The left flank of the drone's hull has an opening that needs a removable grille. It lets warm air out of the frame and gives access to it. No tools to fit, a flat blade to remove.

Coordinates: x aft, z up, y outward from the centreline. The opening's corners, x/z: 19/48, 35/63, 87/89, 123/93, 132/86, 124/18, 118/11, 27/11, 19/18, with 4 mm radii; the hull is cut 0.1 mm larger. Its wall runs from y 68 to 70, but from y 67.5 along the lower edge between x 81 and 96, where a seam is lapped. Two notches in its outer face, 5 mm wide and 1 mm deep, meet the opening's upper edge at x/z 38/65 and 80/86 and let the blade in.

Behind it stands a frame side, y 65 to 67, with its own opening: 18/14, 122/14, 133/86, 124/94, 87/90, 34/64, 18/48. Inside that you may go in to y 60, except where two parts stand behind it: the battery bay's gutter, out to y 64.6 from z 57 to 65 and as far aft as x 113, and the rear bulkhead, out to y 65 from x 114 aft.

Give at least 700 mm² of openings, all above z 40, with a flat back there for a bonded 0.2 mm filter mesh. Spray hits it daily. 100 a year.

A snap fit avoids screws in a 2 mm wall. I print the grille in PA12, which is tough enough for small barbs, and paint it.

Two 8 mm wide hooks on the lower edge reach behind the hull's wall. The rear one starts at x 97.6, 1.6 mm aft of the lapped seam. As far from its corner as the front one, it would start at x 95.8 and run 0.2 mm into the seam. The grille then swings shut until two barbs on the upper edge snap in. They stand 0.6 mm proud, so about 0.5 mm catches after the hull's clearance. Their lead-in slopes at 25° and reaches into the frame's opening, because only 1 mm lies between wall and frame.

The rim slopes inward to a sunk panel 1.3 mm thick. Three long slots, 3 mm wide, give about 480 mm² before the mesh, and eleven short slanted ones, 5 mm wide, about 545, together 1025. But the gutter and the bulkhead stand less than 1 mm behind about 265 of that, which leaves about 760 mm² clear, 60 more than the need. With short slots only 3 mm wide, about 570 would be clear, 130 short. Ribs 1.7 mm wide remain between the short slots. The panel's back at y 65.5 is flat, so the mesh can be bonded behind all of them. Below them is a shallow blind recess, 76 by 11 mm, with slanted ribs.

The model, in build123d:

```python
"""Left vent grille. It is drawn with y outward and mirrored at the end, so the finished part lies at negative y. It is hooked behind the hull's wall at its lower edge and swung shut until the upper barbs snap in. It is prised out at the hull's two notches before the hull comes off."""

from math import atan2, degrees, radians, tan
from build123d import *

CUT = Mode.SUBTRACT
BODY_HALF = 70
WALL = 2
VENT_RIM = ((19, 48), (35, 63), (87, 89), (123, 93), (132, 86), (124, 18), (118, 11), (27, 11), (19, 18))
VENT_FLOOR = ((30, 47), (39, 58), (89, 84), (120, 87), (126, 83), (119, 23), (115, 19), (34, 20), (30, 24))
VENT_Y, VENT_BACK, VENT_WINDOW, VENT_BARB = 66.8, 65.5, (74, 29, 76, 11), 0.6  # the blind recess: its middle in x and z, length and height
BARB_WIDTH, BARB_ROOT, BARB_RAMP = 8, 1.6, 25  # the upper barbs' lead-in stands in the frame's window; the lower ones are plain hooks
FRAME_HALF = 67
X_AXIS = Vector(1, 0, 0)
Y_AXIS = Vector(0, 1, 0)
SIDE = Plane(origin=(0, 0, 0), x_dir=X_AXIS, z_dir=-Y_AXIS)  # sketches in x and z; the normal points to the left


def facing(point, up, x=None):
    return Location(Plane(origin=point, z_dir=up, x_dir=x))


def outline(points, r=0.0, grow=0.0):
    """A polygon in the xy plane, grown by that much, with rounded corners; a point may bring its own radius."""
    ring = lambda items: zip((items[-1], *items), items, (*items[1:], items[0]))
    points = list(points) if sum(a[0] * b[1] - b[0] * a[1] for _, a, b in ring(points)) > 0 else list(points)[::-1]
    corners, edges, ends = [], [], []
    for before, here, after in ring(points):
        m, n = (Vector(q[1] - p[1], p[0] - q[0]).normalized() for p, q in ((before, here), (here, after)))
        half = atan2(abs(m.cross(n).Z), m.dot(n)) / 2
        corners.append((Vector(here[:2]) + (m + n) * (grow / (1 + m.dot(n))), (here[2] if len(here) > 2 else r) * tan(half), half))
    for (a, run_a, _), (p, run, half), (b, run_b, _) in ring(corners):
        run *= min(1, *(0.999 * (q - p).length / (run + other + 1e-9) for q, other in ((a, run_a), (b, run_b))))
        start, end = (p + (q - p).normalized() * run for q in (a, b))
        if run > 1e-4:
            edges.append(Edge.make_three_point_arc(start, p + (start + end - p * 2).normalized() * (run * tan(half / 2)), end))
        ends.append((start, end) if run > 1e-4 else (p, p))
    edges += [Edge.make_line(a[1], b[0]) for _, a, b in ring(ends)]
    return Face(Wire(edges))


def oblong(length, width, r=0.0, x=0.0, y=0.0):
    return outline([(x + a * length / 2, y + b * width / 2) for a, b in ((-1, -1), (1, -1), (1, 1), (-1, 1))], r)


def slot(length, width):
    with BuildSketch(mode=Mode.PRIVATE) as sketch:
        SlotOverall(length, width)
    return sketch.face()


def prism(face, low, high, at=Plane.XY, mode=Mode.ADD):
    """The sketch, laid in that plane or place (or in each of a list) and extruded from low to high along its normal."""
    faces = [f if f.normal_at().Z > 0 else -f for f in (face if isinstance(face, list) else [face])]
    return extrude([place * Pos(0, 0, low) * f for place in places(at) for f in faces], high - low, clean=False, mode=mode)


def places(at):
    return [p.location if isinstance(p, Plane) else p for p in (at if isinstance(at, list) else [at])]


def across(face, y0, y1, mode=Mode.ADD):
    """A face of the side view, extruded from y0 to y1."""
    return prism(face, -y0, -y1, SIDE, mode)


def dish(rim, rim_y, floor, floor_y, r=0.0, grow=0.0):
    """A shallow form on the side, lofted between two outlines of the side view."""
    return Solid.make_loft([(Pos(0, y, 0) * SIDE.location * outline(p, r, grow)).outer_wire() for p, y in ((rim, rim_y), (floor, floor_y))], True)


ALONG_X = facing((0, 0, 0), X_AXIS, Y_AXIS)  # sketches in y and z
side = -1

slats = [Pos((u0 + u1) / 2, w) * slot(u1 - u0, 3) for u0, u1, w in ((50, 119, 58), (66, 120, 66), (82, 121, 74))]
(u, w, length, height), inner = VENT_WINDOW, FRAME_HALF + 0.4
barbs, hooks = ([Pos(*(a + (b - a) * t for a, b in zip(p, q))) * Rot(0, 0, degrees(atan2(q[1] - p[1], q[0] - p[0]))) for t in (first, 0.8)]
                for (p, q), first in ((VENT_RIM[1:3], 0.2), (VENT_RIM[6:8], 0.18)))  # the rear hook stays clear of the hull's lapped seam
catch, tip = BODY_HALF - WALL - 0.05, inner - VENT_BARB / tan(radians(BARB_RAMP))
barb = outline([(-BARB_ROOT, -tip), (0, -tip), (VENT_BARB, -inner), (VENT_BARB, -catch), (-BARB_ROOT, -catch)])
with BuildPart() as grille:
    across(outline(VENT_RIM, 4), inner, BODY_HALF)
    across([place * oblong(BARB_WIDTH, 2 * VENT_BARB) for place in hooks], inner, catch)
    prism(barb, -BARB_WIDTH / 2, BARB_WIDTH / 2, [SIDE.location * place * ALONG_X for place in barbs])
    across(outline(VENT_FLOOR, 4, 1.2), VENT_BACK, inner)
    across(oblong(length + 2.4, height + 2.4, 3, u, w), VENT_BACK - 2, VENT_BACK)
    add(dish(VENT_RIM, BODY_HALF + 0.1, VENT_FLOOR, inner + 1, 3, -1.4), mode=CUT)
    across(outline(VENT_FLOOR, 3, -1.4).cut(oblong(120, 3, 0, 76, 39)).faces(), VENT_Y, BODY_HALF, CUT)
    across(oblong(length, height, 2, u, w), VENT_BACK - 0.6, BODY_HALF, CUT)
    across([Pos(41 + 5.5 * k, w) * Rot(0, 0, -50) * slot(11, 2) for k in range(6)], VENT_BACK - 0.7, VENT_BACK + 0.4)
    across([*slats, *(Pos(41 + 7.4 * k, 48) * Rot(0, 0, 65) * slot(11, 5) for k in range(11))], VENT_BACK - 1, VENT_Y + 0.5, CUT)
    if side < 0:
        mirror(about=Plane.XZ, mode=Mode.REPLACE)

result = grille.part
```
